A pool cleaner pushed along by its own water jet rolls on four free wheels, and since only about 1 N drives it, they must turn easily. The wheel's centre is the datum: the pool floor lies 25 mm below it, a fixed 7 mm acetal pin runs through it, the holder's cheeks stand 23.4 mm apart round it, and the holder's bridge passes 33.5 mm above. It turns at about 100 rpm in sandy, chlorinated water with no grease, follows curves down to 1.6 m radius, and may carry 43 N when the full machine stands on the pool's edge; the yearly need is 200,000.

Polypropylene resists pool chemicals and runs wet on acetal without grease, so the bore is the bearing. It measures 7.4 mm in the middle, which leaves 0.2 mm a side for sand, and opens slightly toward both ends for the mould's core pins. The floor bears on the flange, 7.8 mm from the hub's middle, so the wheel tips until that half of the bore lies on the pin. At 43 N the mean pressure there is 43 / (7 × 11) = 0.6 MPa, and the peak, at the hub's end, is about 1.3 MPa; polypropylene carries both easily.

The wheel is 50 mm across, but only over a rounded flange 4.4 mm wide. The narrow contact scrubs less on a curve than the full width would. Beside the flange a 42 mm drum brings the width to 20 mm. The hub stands 1 mm proud on each side, so that it alone can rub on the cheeks.

Hub, web and rim are all about 2.5 mm thick, and only the flange is thicker. A plain two-plate mould is enough; it parts at the flange's crown.

The model, in build123d:

```python
"""Wheel."""

import functools
import math
from build123d import *

WALL = 2.5
DRAFT = 1
RIB_DRAFT = 0.6
PLAY = 0.2  # a side, in wet plain bearings
WHEEL_R, DRUM_R, FLANGE_W, WHEEL_W, HUB_W = 25, 21, 4.4, 20, 22
AXLE_D = 7


def lean(height, angle=DRAFT):
    return height * math.tan(math.radians(angle))


def outline(*corners):
    """A polygon; a third number rounds that corner."""
    turn = sum(a[0] * b[1] - a[1] * b[0] for a, b in zip(corners, corners[1:] + corners[:1]))
    with BuildSketch() as sketch:
        Polygon(*[corner[:2] for corner in corners[::1 if turn > 0 else -1]], align=None)
        for u, v, *radius in corners:
            if radius:
                fillet(sketch.vertices().sort_by_distance((u, v, 0))[0], radius[0])
    return sketch.sketch


def turned(*corners):
    """A profile of radii and heights, turned about Z."""
    with BuildPart() as body:
        with BuildSketch(Plane.XZ):
            add(outline(*corners))
        revolve(axis=Axis.Z)
    return body.part


@functools.cache
def make_wheel():
    """It runs on its narrow flange. The origin is the wheel's centre, and Z lies along the pin, which is level in use."""
    low, high, bore, hub, rim = -WHEEL_W / 2, WHEEL_W / 2, AXLE_D / 2 + PLAY, AXLE_D / 2 + WALL, DRUM_R - WALL
    web, mouth = low + FLANGE_W / 2, bore + lean(HUB_W / 2, RIB_DRAFT)
    with BuildPart() as wheel:
        add(turned((mouth, -HUB_W / 2), (hub, -HUB_W / 2), (hub + 0.1, web + 1, 0.8), (rim - 0.6, web + 1, 1), (rim, low, 0.8), (WHEEL_R, low, FLANGE_W / 2 - 0.05),
                   (WHEEL_R, low + FLANGE_W, FLANGE_W / 2 - 0.05), (DRUM_R + 0.2, low + FLANGE_W, 0.5), (DRUM_R, high, 0.8), (rim + 0.3, high, 0.5),
                   (rim + 0.1, web + 1 + WALL, 1), (hub + 0.2, web + 1 + WALL, 0.8), (hub, HUB_W / 2), (mouth, HUB_W / 2), (bore, 0)))
    return wheel.part


result = make_wheel()
```
